Design the roof of a racing quadcopter that traps a flat 360 camera in its nose and covers the electronics behind. Measured from the aircraft's centre, x left and y aft, the camera's lens boss is 35.0 x 29.8 mm at (15.3, -43.7) and must come through; its 25 x 26 mm screen at (-17.4, -43.7) must be readable; foam pushes the camera up against the roof with about 20 N. M2-tapped posts stand at (±28.7, ±22), (±29.7, -64) and (0, -64), and 1.5 mm side walls have 5 mm tabs at (±28.7, ±12.7). A pilot camera near x = 8 looks forward and up, with its lens front at y = -87.5, and needs guarding from knocks. The electronics, within 25 mm of the centre, need air. Nothing may rise more than 4 mm above the posts, and propeller discs of 127 mm turn about (±105.2, ±67.5). Users want spare M2 holes on a 25.5 mm square and at the front corners. We build 1,500 a year.

Flat carbon-epoxy sheet, 1.5 mm thick and routed, takes the foam's 20 N and needs no mould tool.

The lens window is 35.6 x 30.4 mm, so the boss has 0.3 mm on each side, apart from a shallow bulge in the two long edges, and the plate itself locates the camera. The screen window is 21.6 x 27 mm. It hides 1.7 mm at each end of the screen's 25 mm, and leaves a 4.1 mm web between the two openings.

The plate is 76.8 mm wide at the camera and narrows to 63.4 mm over the electronics. In front, two horns run to y = -91.8, about 4 mm past the pilot camera's lens, and take the knock first. Between them the edge stays back at y = -80.6, so the camera can look up.

Rings of 2.1 mm slots let air through over the boards. All thirteen M2 holes are countersunk 4.2 mm. Seven take screws whose heads lie flush, and the others are the spare holes. The wall slots are 1.75 mm wide, for 1.5 mm walls.

The model, in build123d:

```python
"""Top plate."""

from build123d import *

PLATE_T = 1.5
M2_CLEAR = 2.2
SINK_D = 4.2  # the heads lie flush


def four(x, y):
    return [(x, -y), (x, y), (-x, y), (-x, -y)]


POST_X, POST_Y, NOSE_POST_X, NOSE_POST_Y = 28.7, 22, 29.7, -64
POSTS = four(POST_X, POST_Y)
NOSE_POSTS = [(x, NOSE_POST_Y) for x in (NOSE_POST_X, 0, -NOSE_POST_X)]
STACK_PITCH = 25.5  # the 25.5 mm square of whoop-size boards
STACK = four(STACK_PITCH / 2, STACK_PITCH / 2)
BAY_HALF_W = 31.7
BAY_HALF_L = 25.5
NOSE_HALF_W = 38.4
HORNS = [(23.7, -86), (-23.7, -86)]
NOSE_HALF = [(16.2, -80.6, 2.5), (20.2, -91.8, 4.6), (27.4, -91.8, 4.6), (NOSE_HALF_W, -58, 8), (NOSE_HALF_W, -27.5, 8)]
TOP_HALF = NOSE_HALF + [(BAY_HALF_W, -19.5, 4), (BAY_HALF_W, BAY_HALF_L, 3.5)]
CAMERA_Y = -43.7
LENS_WINDOW_X, LENS_WINDOW, LENS_WINDOW_R, LENS_RELIEF_R = 15.3, (35.6, 30.4), 4.5, 16.2
SCREEN_X, SCREEN_WINDOW = -17.4, (21.6, 27)
NOSE_WINDOW = [(4.8, -64.2, 2.5), (27, -64.2, 2.5), (21, -74.5, 2.5), (5.4, -74.5, 2.5)]
VENT_W = 2.1
SIDE_VENTS = [(23.6, 31.6), (18.5, 23.6), (13.7, 16), (8.7, 8.2)]  # distance from the centre, length
END_VENTS = [(20.5, 36.6), (15.6, 18.2), (10.7, 8.6)]
CENTRE_VENT, CENTRE_VENT_R = 9.6, 3.2
TAB_L = 5
TOP_TAB_Y = 12.7
PLAY = 0.25  # of what lies loose between two plates, or in a slot
TAB_SLOT, TAB_SLOT_R = (PLATE_T + PLAY, TAB_L + 1.1), 0.55


def rounded_outline(corners):
    """A face from corners (x, y, radius)."""
    with BuildSketch(mode=Mode.PRIVATE) as sketch:
        turning = sum(a[0] * b[1] - a[1] * b[0] for a, b in zip(corners, corners[1:] + corners[:1]))
        Polygon(*[c[:2] for c in (corners if turning > 0 else corners[::-1])], align=None)
        for x, y, radius in corners:
            if radius:
                fillet(sketch.vertices().sort_by_distance((x, y, 0))[0], radius)
    return sketch.sketch


def flipped(corners):
    return [(-x, y, radius) for x, y, radius in reversed(corners)]


def symmetric(half):
    return rounded_outline(half + flipped(half))


def nose_openings():
    """The lens window and the two small windows ahead of it."""
    with BuildSketch(mode=Mode.PRIVATE) as sketch:
        with Locations((LENS_WINDOW_X, CAMERA_Y)):
            RectangleRounded(*LENS_WINDOW, LENS_WINDOW_R)
            Circle(LENS_RELIEF_R)
        fillet(sketch.vertices().filter_by(lambda v: abs(v.X - LENS_WINDOW_X) < LENS_RELIEF_R / 2), 6)
        add(rounded_outline(NOSE_WINDOW))
        add(rounded_outline(flipped(NOSE_WINDOW)))
    return sketch.sketch


with BuildPart() as plate:
    with BuildSketch():
        add(symmetric(TOP_HALF))
        add(nose_openings(), mode=Mode.SUBTRACT)
        with Locations((SCREEN_X, CAMERA_Y)):
            RectangleRounded(*SCREEN_WINDOW, 1.5, mode=Mode.SUBTRACT)
        RectangleRounded(CENTRE_VENT, CENTRE_VENT, CENTRE_VENT_R, mode=Mode.SUBTRACT)
        for x, length in SIDE_VENTS:
            with Locations((x, 0), (-x, 0)):
                SlotOverall(length, VENT_W, rotation=90, mode=Mode.SUBTRACT)
        for y, length in END_VENTS:
            with Locations((0, y), (0, -y)):
                SlotOverall(length, VENT_W, mode=Mode.SUBTRACT)
        with Locations(four(POST_X, TOP_TAB_Y)):
            RectangleRounded(*TAB_SLOT, TAB_SLOT_R, mode=Mode.SUBTRACT)
    extrude(amount=PLATE_T)
    with Locations([(x, y, PLATE_T) for x, y in POSTS + NOSE_POSTS + STACK + HORNS]):
        CounterSinkHole(M2_CLEAR / 2, SINK_D / 2, counter_sink_angle=90)

result = plate.part
```
